- Rear leg of a tilting sit-up bench. It swings to set the pad's angle and is locked by a pull-out pin.
- Datum: pivot axis, a 10 mm shoulder screw.
- It hangs between two bracket cheeks 38.9 mm apart. The web joining them is 27.2 mm above the datum and meets them in bends of 7 mm inside radius.
- The locking pin, 8 mm, is parallel to the pivot and 25 mm from it towards the foot.
- The foot is a 34.9 mm round tube, parallel to the pivot, with its axis 272.5 mm away. It is welded on.
- The leg locks from 90 degrees forward to 90 degrees back.
- Worst case, swung fully back: 917 N up at the foot, 259 mm of lever about the pivot, so 9.5 kN on the pin. No yielding at 1.5 times that.
- Indoors. 10,000 a year.

The pin sits on a 25 mm lever, so its hole decides the leg's wall, not bending. In S355 tube with 4 mm walls, 9.5 kN bears on 2 x 4 x 8 = 64 mm²: 148 MPa, or 223 MPa with the margin. A 2 mm wall would see 445 MPa there and yield.

The tube is 38.1 mm wide, which leaves 0.4 mm a side between the cheeks, and 31.75 mm deep. Bending at the pin hole is then only about 56 MPa.

Above the pivot the leg runs on for 18 mm, to keep metal round the hole. Its top corners swing on a 24 mm radius and so pass under the web at 27.2 mm. The tube's own 6 mm corner radius carries them past the bends beside the web, with the same 0.4 mm to spare.

The holes are 10.3 and 8.3 mm, drilled in a jig: close enough to hold the leg steady, with room for the coating. The lower end is coped on a mill to the foot tube's radius, so that the weld follows a close joint. Powder coat finishes it.

The model, in FreeCAD:

```python
"""Leg, upright. The origin is on the foot tube's axis, z up; the pivot, the brief's datum, is at z = LEG_L."""

import FreeCAD as App
import Part
from FreeCAD import Vector

INCH = 25.4
POST = 1.5 * INCH
AXLE_PITCH = 78
AXLE_ZS = [267 + k * AXLE_PITCH for k in range(3)]  # axle heights above the floor; the bench hinges on the middle one
HINGE_Z = AXLE_ZS[1]
INDEX_DROP = 32
INDEX_ARC = 25
INDEX_HOLE = 8.3
PIVOT_HOLE = 10.3
LEG_H = 1.25 * INCH
LEG_OVER = 18
LEG_WALL, LEG_R = 4, 6
PIVOT_Z = HINGE_Z - POST / 2 - INDEX_DROP
FOOT_D = 1.375 * INCH
CAP_AF = 43
LEG_L = PIVOT_Z - CAP_AF / 2  # foot's axis to pivot


def rounded_bar(w, h, r):
    bar = Part.makeBox(w, h, LEG_L + LEG_OVER - FOOT_D / 4, Vector(-w / 2, -h / 2, FOOT_D / 4))
    upright = [e for e in bar.Edges if abs(e.tangentAt(e.FirstParameter).z) > 0.9]
    return bar.makeFillet(r, upright)


def cross_hole(d, z):
    return Part.makeCylinder(d / 2, 2 * POST, Vector(POST, 0, z), Vector(-1, 0, 0))


cross_holes = [
    cross_hole(FOOT_D, 0),  # coped to the foot tube
    cross_hole(PIVOT_HOLE, LEG_L),
    cross_hole(INDEX_HOLE, LEG_L - INDEX_ARC),
]

leg = rounded_bar(POST, LEG_H, LEG_R).cut(
    rounded_bar(POST - 2 * LEG_WALL, LEG_H - 2 * LEG_WALL, LEG_R - LEG_WALL)
)
for hole in cross_holes:
    leg = leg.cut(hole)

result = leg.removeSplitter()
Part.show(result)
```
